- Soft scaled cover for the swinging tail of a robotic carp, with the rear of the dorsal fin and the anal fin. Five a year.
- Datum: x aft from the tail's vertical hinge, z up from the tail fin's centreline.
- Outer form (half width, belly, back): 64, −79, 92 at x 0; 46, −60, 70 at x 70; 29, −48, 52 at x 140.
- Front neighbour: the body's sleeve lies outside this one, ends at x 19 and is 1.4 thick there. The tail swings ±30° under it.
- Rear neighbour: another sleeve starts at x 130, inside this one, and swings ±30° about x 140. At x 147 its surface lies 2.4 under the outer form.
- Inside: two ribs, from x 57 to 63 and from x 113 to 119, their edges 2.65 under the outer form at their rear faces. Ahead of the front one a gap 16 wide is free at back and belly.
- The front part of the dorsal fin ends at x −0.5.
- Fresh water, 2 m deep. It must come off for service and not creep aft.

It has to bend, stretch over the ribs and look like fish, so it is gold silicone, moulded over a core with both fins in one piece. The wall is 2.5 mm, and thins to 1.4 over the last 16 mm, so that the rear edge is a soft cuff. At rest it stands 1 mm clear of the next sleeve, and it gives way as that one swings against it.

The front tucks under the body's sleeve: 1.9 mm deep where that sleeve ends, and 14 at the very front. In plan its front edge is a V, which starts 1.5 ahead of the hinge at back and belly and runs forward at 20° toward the flanks.

Nothing is glued. Two lugs inside, 14 wide and 4.5 high, drop into the free gap ahead of the front rib and keep the sleeve from creeping aft. It is stretched to lift them out again. The dorsal fin starts 0.5 behind the hinge, which leaves a 1 mm parting where the back bends. Near its root the fin is over 5 mm thick, so the parting closes at about 20° of swing, and at 30° the soft edges press into each other by about 0.5 mm.

The part in CadQuery (millimetres):

```python
"""Tail skin. Here x runs aft from the fish's lips, and the tail's hinge is at x 480; z is as in the brief."""

import math
import cadquery as cq

BODY = [
    (7, 20, -23, -1, -12, 2.4, 2.4),
    (12, 30, -28, 12, -10, 2.6, 2.4),
    (19, 37, -32, 23, -7, 2.8, 2.4),
    (31, 43, -37, 33, -3, 2.9, 2.3),
    (52, 51, -45, 47, 3, 2.9, 2.2),
    (88, 61, -57, 67, 11, 2.8, 2.2),
    (130, 69, -73, 85, 16, 2.5, 2.1),
    (190, 78, -90, 102, 20, 2.2, 2.1),
    (260, 82, -101, 112, 21, 2.1, 2.1),
    (315, 82, -101, 114, 21, 2.1, 2.15),
    (380, 79, -101, 111, 20, 2.1, 2.15),
    (440, 72, -90, 102, 16, 2.1, 2.2),
    (480, 64, -79, 92, 13, 2.1, 2.2),
    (550, 46, -60, 70, 8, 2.1, 2.2),
    (620, 29, -48, 52, 3, 2.2, 2.2),
    (655, 19, -47, 49, 1, 2.2, 2.2),
    (682, 7, -48, 48, 0, 2.4, 2.4),
]
SKIN = 2.5  # silicone wall
SKIN_EDGE = 1.4  # a sleeve's feathered trailing edge
SCALE_RISE = 0.1  # height of a scale over its half width
SCALE_CREST = 0.42  # how far aft in its row a scale is highest
J1_X = 480
J2_X = 620
BODY_LIP = J1_X + 19
TAIL_LIP = J2_X + 7.5
KNUCKLE_SWEEP = 20
SKIN_LUG = (6, 14, 4.5)  # two lugs in the tail's sleeve hook ahead of the front rib: length, width, height
TAIL_SLEEVE = (458, TAIL_LIP, 21, 30, ((458, 14), (468, 7.8), (478, 4), (489, 2.5), (BODY_LIP, 1.9), (508, 0.6), (520, 0), (TAIL_LIP, 0)), 16)
RAY_SLOPE, RAY_HIGH = 0.19, 1
DORSAL = [
    (0, 318, 0, 341, 143, 377, 163),
    (0.1, 338, 0, 364, 135, 396, 154),
    (0.3, 380, 0, 406, 130, 436, 146),
    (0.55, 436, 0, 462, 122, 494, 138),
    (0.75, 484, 0, 512, 111, 546, 125),
    (0.9, 522, 0, 549, 97, 578, 108),
    (1, 546, 0, 566, 75, 588, 84),
]
DORSAL_SEAT = ((318, -1.5), (470, -1.5), (479, 1.8), (BODY_LIP + 3, 1.8), (BODY_LIP + 10, -1.5), (546, -1.5))  # root over the back: it bridges the lap of the sleeves
DORSAL_ROOT, DORSAL_SPINE = 2.6, (0.3, 1.7, 1.4)  # half thickness, and what the stout leading spine adds to it
DORSAL_GAP = 1  # the fin is parted over the tail's axis, and its rear grows from the tail's sleeve
ANAL = [(0, 524, -65.5, 540, -85, 566, -99), (0.4, 542, -60.6, 561, -77, 583, -88), (1, 572, -53.8, 586, -58, 600, -63)]
ARM_L = 57
RIB_T = 6
RING_T = 25
RIB_X = [J1_X + ARM_L + k * (RIB_T + 2 * RING_T) for k in range(2)]


def blend(table, x):
    """The row of a table at x, on curves that never overshoot it."""
    k = min(max(sum(row[0] <= x for row in table) - 1, 0), len(table) - 2)
    h = table[k + 1][0] - table[k][0]
    t = (x - table[k][0]) / h

    def rate(i, c):
        return (table[i + 1][c] - table[i][c]) / (table[i + 1][0] - table[i][0])

    def slope(i, c):
        p, q = rate(max(i - 1, 0), c), rate(min(i, len(table) - 2), c)
        return 2 * p * q / (p + q) if p * q > 0 else 0

    return [(1 + 2 * t) * (1 - t) ** 2 * table[k][c] + t * (1 - t) ** 2 * h * slope(k, c) + t * t * (3 - 2 * t) * table[k + 1][c] + t * t * (t - 1) * h * slope(k + 1, c)
            for c in range(1, len(table[0]))]


def station(x):
    here = blend(BODY, x)
    return here, [math.hypot(1, 2 * (b - a)) for a, b in zip(here[:3], blend(BODY, x + 0.5))]


def flank(x, angle, depth=0):
    """The point of the body at x, at an angle up from the left flank, so deep under the surface."""
    (half, belly, back, widest, upper, lower), lean = station(x)
    c, s = math.cos(math.radians(angle)), math.sin(math.radians(angle))
    high, n = (back - widest - depth * lean[2], upper) if s > 0 else (widest - belly - depth * lean[1], lower)
    r = (abs(c) ** n + abs(s) ** n) ** (1 / n)
    return cq.Vector(x, -(half - depth * lean[0]) * c / r, widest + high * s / r)


def hoop(x, depth, count=24):
    points = [flank(x, 277.5 + 360 * k / count, depth) for k in range(count)]
    return cq.Wire.assembleEdges([cq.Edge.makeSpline(points, periodic=True, parameters=list(range(count + 1)))])


def stations(start, end):
    steps = max(round((end - start) / 24), 3)
    return [start + (end - start) * k / steps for k in range(steps + 1)]


def body(start, end, depth):
    """The smooth body from one x to another, so deep under the surface."""
    return cq.Solid.makeLoft([hoop(x, depth) for x in stations(start, end)])


def facet(*corners):
    return cq.Face.makeFromWires(cq.Wire.makePolygon(corners, close=True))


def lining(sleeve):
    """The sections of a sleeve's inside."""
    start, end, rows, _, tuck, feather = sleeve
    wall = ((start, SKIN), (end - feather, SKIN), (end, SKIN_EDGE))
    steps = min(rows, 18)
    places = [start + (end - start) * k / steps for k in range(steps + 1)]
    return [hoop(x, blend(tuck, x)[0] + blend(wall, x)[0]) for x in places]


def scaled(sleeve):
    """A sleeve of the body under staggered rows of scales; the belly and the tucked end are left plain."""
    start, end, rows, count, tuck, _ = sleeve

    def point(row, k, rise=0):
        x = start + (end - start) * row / rows
        depth = blend(tuck, x)[0]
        return flank(x, 270 + 180 * k / count, depth - rise * (depth < 1))

    faces = []
    for row in range(rows + 1):
        for k in range(row % 2 + 1, 2 * count + row % 2 + 1, 2):
            rim = [point(row - 1, k)] * (row > 0) + [point(row, k - 1)] + [point(row + 1, k)] * (row < rows) + [point(row, k + 1)]
            if len(rim) == 3:
                faces.append(facet(*rim))
            else:
                rise = SCALE_RISE * min((rim[1] - rim[3]).Length / 2, (rim[0] - rim[2]).Length / 2)
                crest = point(row + SCALE_CREST, k, rise if 2 < k < 2 * count - 2 else 0)
                faces += [facet(a, b, crest) for a, b in zip(rim, rim[1:] + rim[:1])]
    ends = [cq.Wire.makePolygon([point(row, 2 * k + row % 2) for k in range(count)], close=True) for row in (0, rows)]
    inside = lining(sleeve)
    faces += [cq.Face.makeFromWires(ends[0], [inside[0]]), cq.Face.makeFromWires(ends[1], [inside[-1]])]
    faces += [face for face in cq.Solid.makeLoft(inside).Faces() if face.geomType() != "PLANE"]
    return cq.Solid.makeSolid(cq.Shell.makeShell(faces))


def rayed(table, rays, root, edge, seat=None, spine=(), steps=4):
    """An upright fin of rays with thinner web between them, from half thickness root to edge; seat gives the root's height at x, and spine thickens the leading edge."""
    grid = []
    for i in range(2 * rays - 1):
        row = blend(table, i / (2 * rays - 2))
        a, m, b = cq.Vector(row[0], seat(row[0]) if seat else row[1]), cq.Vector(*row[2:4]), cq.Vector(*row[4:])
        places = [j / steps * (0.98 if i % 2 else 1) for j in range(steps + 1)]
        grid.append([a * ((1 - s) * (1 - 2 * s)) + m * (4 * s * (1 - s)) + b * (s * (2 * s - 1)) for s in places])

    def point(i, j, side):
        way = (grid[i][j] - grid[i][j - 1]).normalized()
        rib = min(RAY_SLOPE * (grid[i - 1 if i else 1][j] - grid[i][j]).cross(way).Length, RAY_HIGH) if j and i % 2 == 0 else 0
        if j and i < len(spine):
            rib = spine[i] * (1 - (j - 1) / (2 * steps))
        return cq.Vector(grid[i][j].x, -side * (root + (edge - root) * j / steps + rib), grid[i][j].y)

    last, faces = len(grid) - 1, []
    for side in (1, -1):
        for i in range(last):
            for j in range(steps):
                p, q, r, s = point(i, j, side), point(i + 1, j, side), point(i + 1, j + 1, side), point(i, j + 1, side)
                faces += [facet(p, q, r), facet(p, r, s)]
    rim = [(i, 0) for i in range(last)] + [(last, j) for j in range(steps)] + [(i, steps) for i in range(last, 0, -1)] + [(0, j) for j in range(steps, 0, -1)]
    faces += [facet(point(*a, 1), point(*b, 1), point(*b, -1), point(*a, -1)) for a, b in zip(rim, rim[1:] + rim[:1])]
    return cq.Solid.makeSolid(cq.Shell.makeShell(faces))


def knuckle_wedge(x, reach=75):
    """What is cut from a sleeve's front, so that it can swing about its joint."""
    ahead = x - 1.5 - reach * math.tan(math.radians(KNUCKLE_SWEEP))
    return (
        cq.Workplane("XY", origin=(0, 0, -110))
        .polyline([(x - 1.5, 0), (ahead, reach), (ahead - 20, 0), (ahead, -reach)])
        .close()
        .extrude(220)
    )


def anal_fin():
    return rayed(ANAL, 7, 2.2, 0.9)


def skin_lugs():
    length, width, height = SKIN_LUG
    end = RIB_X[0] - 0.3
    return (
        cq.Workplane(obj=body(end - length - 1, end + 1, SKIN / 2))
        .cut(cq.Workplane(obj=body(end - length - 2, end + 2, SKIN + height)))
        .intersect(cq.Workplane("XY", origin=(end - length / 2, 0, 0)).box(length, width, 200))
    )


def dorsal_web():
    """The dorsal fin behind the tail's axis."""
    whole = rayed(DORSAL, 21, DORSAL_ROOT, 0.9, lambda x: station(x)[0][2] + blend(DORSAL_SEAT, x)[0], DORSAL_SPINE)
    ahead = cq.Workplane("XY", origin=(J1_X + DORSAL_GAP / 2 - 200, 0, 0)).box(200, 100, 400, centered=(False, True, True))
    return cq.Workplane(obj=whole).cut(ahead, clean=False)


result = (
    cq.Workplane(obj=scaled(TAIL_SLEEVE))
    .union(skin_lugs(), clean=False)
    .union(cq.Workplane(obj=anal_fin()), clean=False)
    .union(dorsal_web(), clean=False)
    .cut(knuckle_wedge(J1_X), clean=False)
)
```
